The tilt pivot of a toy drone's camera ends in a screw that sets its friction. Please cover that screw. The user must be able to take the cover off with a small screwdriver, tighten the screw and push the cover back.

The barrel round the pivot is 24 mm across and ends in a flat seam. Measured outward from that seam:

- a spigot 21.8 mm across and 2.6 mm long, with a groove all round it, 0.2 mm deep at 0.8 to 1 mm;
- the screw's head, which reaches 3.6 mm.

The barrel doesn't turn with the camera. The camera is slid out between the craft's legs, so nothing may stand more than 8.3 mm beyond the seam. The cover is in plain sight and should match the silver barrel. It sees light knocks only. 100,000 a year.

The cover carries no load, is seen from the side and must match a painted barrel, so it is a thin ABS cup, painted silver. Its seat is masked to keep the fit.

It is 24 mm across at the seam and 7.4 mm long, inside the 8.3 mm allowed. The end wall is 1.1 mm thick, which leaves 2.7 mm above the screw's head. The bore is 21.9 mm, 0.05 mm a side over the spigot.

Three nubs inside the rim click into the spigot's groove. Each spans only 12° and rides 0.2 mm over the spigot, so the rim has to bulge only there and a push by hand is enough. Nubs this low can also be stripped off the mould's core while warm, so the tool needs no slide.

A notch in the rim, 5 mm wide and 1 mm high, takes the screwdriver's tip. It faces down, where it shows least. Two small steps run round the outside.

The part in build123d (millimetres):

```python
"""Barrel cap. Three nubs click into the groove of the barrel's spigot; the driver's tip in the notch lifts it off the pivot's screw.

z = 0 is the seam and z runs outward; on the craft, x points down. BARREL_SEAM, BARREL_STEP and BARREL_END are measured from the camera's middle.
"""

from build123d import *

DRAFT = 1
PLAY = 0.1  # on the diameter, between the cap and the spigot
BARREL_D = 24
BARREL_SEAM = 21.5
BARREL_STEP = 24.7
BARREL_END = 28.9
BARREL_WALL = 1.1
BARREL_SPIGOT_L, BARREL_RING, BARREL_RING_AT = 2.6, 0.2, 1
BARREL_NUBS, BARREL_NUB_ARC, PRY_NOTCH = 3, 12, (5, 1)


def blocks(points, w, l, root, tip, draft=0, mode=Mode.ADD):
    """Ribs, pads or windows of w by l at the height root, which narrow toward tip by their draft."""
    with BuildSketch(Plane.XY.offset(root)) as roots:
        with Locations(*points):
            Rectangle(w, l)
    extrude(roots.sketch, abs(tip - root), dir=(0, 0, tip - root), taper=draft, mode=mode)


def turned(profile, axis=Axis.Z, mode=Mode.ADD):
    """Revolves a polygon given in the XZ plane."""
    with BuildSketch(Plane.XZ) as section:
        with BuildLine():
            Polyline(profile, close=True)
        make_face()
    revolve(section.sketch, axis, mode=mode)


def barrel_ring():
    """(radius, distance from the seam) over the groove in the barrel's spigot, and the nubs of the cap in it."""
    r, crest = BARREL_D / 2 - BARREL_WALL, BARREL_RING_AT
    return [(r, 0), (r, crest - 0.7), (r - BARREL_RING, crest - 0.2), (r - BARREL_RING, crest), (r, crest + 0.4)]


r, bore, step, length = BARREL_D / 2, BARREL_D / 2 - BARREL_WALL + PLAY / 2, BARREL_STEP - BARREL_SEAM, BARREL_END - BARREL_SEAM
middle = (step + length) / 2
with BuildPart() as nub:
    with BuildSketch(Plane.XZ.rotated((0, 0, -BARREL_NUB_ARC / 2))):
        with BuildLine():
            _, ramp, *crest, back = barrel_ring()
            Polyline((bore + PLAY, ramp[1] - 0.2), *crest, (bore + PLAY, back[1] + 0.2), close=True)
        make_face()
    revolve(axis=Axis.Z, revolution_arc=BARREL_NUB_ARC)
with BuildPart() as cap:
    turned([(bore, 0), (bore, BARREL_SPIGOT_L), (bore - 0.2, step), (bore - 0.35, length - BARREL_WALL), (0, length - BARREL_WALL), (0, length), (r - 0.8, length),
            (r - 0.38, length - 0.4), (r - 0.35, middle + 0.1), (r - 0.22, middle), (r - 0.2, step + 0.1), (r - 0.04, step), (r, 0)])
    with PolarLocations(0, BARREL_NUBS, 180):
        add(nub.part)
    blocks([(bore, 0)], 3 * BARREL_WALL, PRY_NOTCH[0], 0, PRY_NOTCH[1], 3 * DRAFT, Mode.SUBTRACT)  # underneath

result = cap.part
```
